A robot cleaner's suction fan needs a rotor that makes at least 1 kPa with the inlet shut, at 21,000 rpm. From the motor's mounting face toward the inlet, the motor's plate ends at 2 mm, the 5.6 mm heads of its two screws, 8.5 mm either side of the axis, at 4.4 mm, the 2 mm knurled shaft at 10 mm, and the housing's inlet wall lies at 16 mm with a 24 mm port on the axis; the housing's tongue comes within 21.2 mm of the axis. Seen from the inlet, the shaft turns clockwise. Fine dust passes through, the rotor has to stay on the shaft without loosening, and 50,000 are made a year.

Pressure decides the diameter. At 40 mm the tip runs at 44 m/s, and ½ρu² gives about 1.2 kPa, an estimate still to be tested. The tongue is then 1.2 mm away.

Nine backward-curved blades stand on a 1.6 mm disc. They begin close to the port's radius and are 8.6 mm high. With the disc 3 mm off the motor's plate, it clears the screw heads by 0.6 mm, and the blades' tips clear the inlet wall by 0.8 mm. A wider gap would let more air leak back over them.

The blades lie mostly along the circumference, so spinning bends them outward. Each weighs about 0.2 g and pulls with 15 N; on a root 14 mm long and 1.3 thick that is about 16 MPa. Nylon with 30% glass carries this easily and keeps the gap.

The hub's bore is 0.02 mm under the shaft, and the knurl bites into it. The bore is closed 5 mm up, so the shaft's end sets the height when the rotor is pressed on. With no front shroud, the piece draws from a simple two-part mould.

CAD program (CadQuery, mm):

```python
"""Impeller. Backward-curved blades on a disc; z = 0 is the disc's face on the motor's side, 5 mm from the motor's mounting face, and z points toward the inlet. The shaft's end bottoms in the hub."""

import math
import cadquery as cq

THIN = 2
SLIGHT = 0.6
LEAD_IN = 0.3  # chamfer at the mouth of each seat
LIGHT_PRESS = 0.02
MOTOR_SHAFT = 2
MOTOR_SHAFT_L = 10
PORT_D = 24
IMPELLER_D, IMPELLER_T, BLADES, BLADE_H, BLADE_T, BLADE_SWEEP, IMPELLER_GAP = 40, 1.6, 9, 8.6, 1.3, (25, 40), 3  # about 1.2 kPa shut off, and 6 l/s at work


def polar(r, angle):
    return r * math.cos(math.radians(angle)), r * math.sin(math.radians(angle))


r0, r1, seat = PORT_D / 2 - 0.5, IMPELLER_D / 2 - 0.7, MOTOR_SHAFT_L - THIN - IMPELLER_GAP
blade = (
    cq.Workplane("XY", origin=(0, 0, 1))
    .moveTo(*polar(r0, 0))
    .threePointArc(polar((r0 + r1) / 2, BLADE_SWEEP[0]), polar(r1, BLADE_SWEEP[1]))
    .offset2D(BLADE_T / 2)
    .extrude(IMPELLER_T + BLADE_H - 1, taper=SLIGHT)
)
impeller = (
    cq.Workplane("XZ")
    .polyline([(0, 0), (IMPELLER_D / 2, 0), (IMPELLER_D / 2, IMPELLER_T), (4, IMPELLER_T), (2.4, seat + 1.5), (0, seat + 1.5)])
    .close()
    .revolve(360, (0, 0), (0, 1))
    .edges(cq.selectors.RadiusNthSelector(1))
    .fillet(1)
    .faces("<Z")
    .workplane(origin=(0, 0, 0))
    .hole(MOTOR_SHAFT - LIGHT_PRESS, seat)
    .faces("<Z")
    .edges(cq.selectors.RadiusNthSelector(0))
    .chamfer(LEAD_IN)
)
for i in range(BLADES):
    impeller = impeller.union(blade.rotate((0, 0, 0), (0, 0, 1), i * 360 / BLADES))

result = impeller
```
